- Carries the free front wheel of a robot's track, and locks the track's tension once it is set.
- Datum: the outer face of a 5 mm aluminium plate, outward positive. The axle passes through a slot in it, 10.2 mm wide.
- Behind the plate slides a block, 16 mm thick, with an M10 thread; a separate jack screw moves it.
- The wheel is acetal. Its two bearings, 12 mm bore and 8 wide, sit at 23.5 to 31.5 and 63.5 to 71.5.
- Inside the wheel, room 74 mm across is free from 1.5 to 23.5.
- The lock must be worked from outside with the wheel on, and the wheel must slide off by hand.
- Load: 450 N from belt and weight, at 34.5.
- Sun to 85 °C, wash water, 600 a year.

The axle is itself the clamping screw. Its M10 tail draws the sliding block against the plate, and a 20 mm collar bears on the outside, well over the slot's edges. A 6 mm hexagon socket in the outer end turns it with the wheel in place, once the end screw is out.

It is turned from stainless 303, as it lives in wash water. Past the collar it is 15.5 mm up to the inner bearing, then 11.98 mm, a sliding fit. At the collar the 450 N bends it by 450 × 28.5 = 12.8 N m, or 35 MPa. The thread must not take that bending, so the axle has to be tightened firmly enough to keep the collar seated.

Behind the socket is an M5 thread for the screw and washer that keep the wheel on. The axle ends 0.5 mm past the outer bearing. The acetal between the bearings grows about 0.2 mm in the sun, so they are not squeezed.

The model, in FreeCAD:

```python
"""Idler axle."""

import math

import FreeCAD as App
import Part
from FreeCAD import Vector

HULL_HALF = 213
PROFILE_W = 20
RAIL_OUT = HULL_HALF + PROFILE_W
TRACK_IN = 240
WHEEL_X = TRACK_IN - 0.5
WHEEL_L = 70
HUB_START = 22
PLATE_T = 5
PLATE_OUT = RAIL_OUT + PLATE_T
SLIDE_T = 16
IDLER_KEY = 6
KEY_PLAY = 0.06
SOCKET_DEPTH = 5
SOCKET_DRILLED = 6
AXLE_THREAD, AXIAL_PLAY = 17, 0.5  # M5 behind the socket; the play lets the acetal grow between its bearings
BEARINGS = {"6001": (12, 28, 8, 17.1), "6804": (20, 32, 7, 23.8), "6900": (10, 22, 6, 13.8), "6901": (12, 24, 6, 15.8)}  # stainless, 2RS: bore, outside, width, inner ring
BEARING_PLAY = 0.02
PITCH = {3: 0.5, 4: 0.7, 5: 0.8, 6: 1, 8: 1.25, 10: 1.5}


def turned(*corners):
    """Half the section of a round piece, from its corners: (diameter, z) or (diameter, z, chamfer)."""
    spots, points = [Vector(c[0] / 2, 0, c[1]) for c in corners], []
    for k, (corner, spot) in enumerate(zip(corners, spots)):
        beside = (spots[k - 1], spots[(k + 1) % len(spots)])
        points += [spot + (other - spot).normalize() * corner[2] for other in beside] if len(corner) > 2 else [spot]
    return Part.Face(Part.makePolygon(points + [points[0]]))


def drill_point(d):
    return d / 2 / math.tan(math.radians(59))


def tapped(d, depth):
    """The room of a blind thread below z = 0, with its tap drill and point."""
    pitch = PITCH[d]
    core, drilled = round(d - pitch, 1), depth + 3 * pitch
    section = turned((0, 0), (d, 0), (d, -depth), (core, -depth), (core, -drilled), (0, -drilled - drill_point(core)))
    return section.revolve(Vector(0, 0, 0), Vector(0, 0, 1), 360)


WHEEL_SHOULDER = WHEEL_X - PLATE_OUT
AXLE_END = WHEEL_X + WHEEL_L + AXIAL_PLAY - PLATE_OUT
IDLER_TAIL = 1 - PLATE_T - SLIDE_T


def axle(key, *corners):
    """A key in its end holds or turns it; the screw that keeps the wheel on goes in behind the key's socket."""
    thread = tapped(5, AXLE_THREAD).translated(Vector(0, 0, AXLE_END))
    part = turned(*corners, (0, AXLE_END)).revolve(Vector(0, 0, 0), Vector(0, 0, 1), 360)
    part = part.cut(thread)
    part = part.cut(Part.makeCylinder(key / 2, SOCKET_DRILLED, Vector(0, 0, AXLE_END - SOCKET_DRILLED)))  # room for the broach's chips
    r = (key + KEY_PLAY) / 2 / math.cos(math.radians(30))
    points = [Vector(r * math.cos(math.radians(60 * k)), r * math.sin(math.radians(60 * k)), AXLE_END) for k in range(6)]
    socket = Part.Face(Part.makePolygon(points + [points[0]])).extrude(Vector(0, 0, -SOCKET_DEPTH))
    return part.cut(socket).removeSplitter()


def make_idler_axle():
    seat, journal = WHEEL_SHOULDER + HUB_START, BEARINGS["6001"][0] - BEARING_PLAY
    return axle(IDLER_KEY, (0, IDLER_TAIL), (10, IDLER_TAIL, 1), (10, 0), (20, 0), (20, 6, 1), (15.5, 6), (15.5, seat), (journal, seat), (journal, AXLE_END, 0.6))


result = make_idler_axle()
Part.show(result)
```
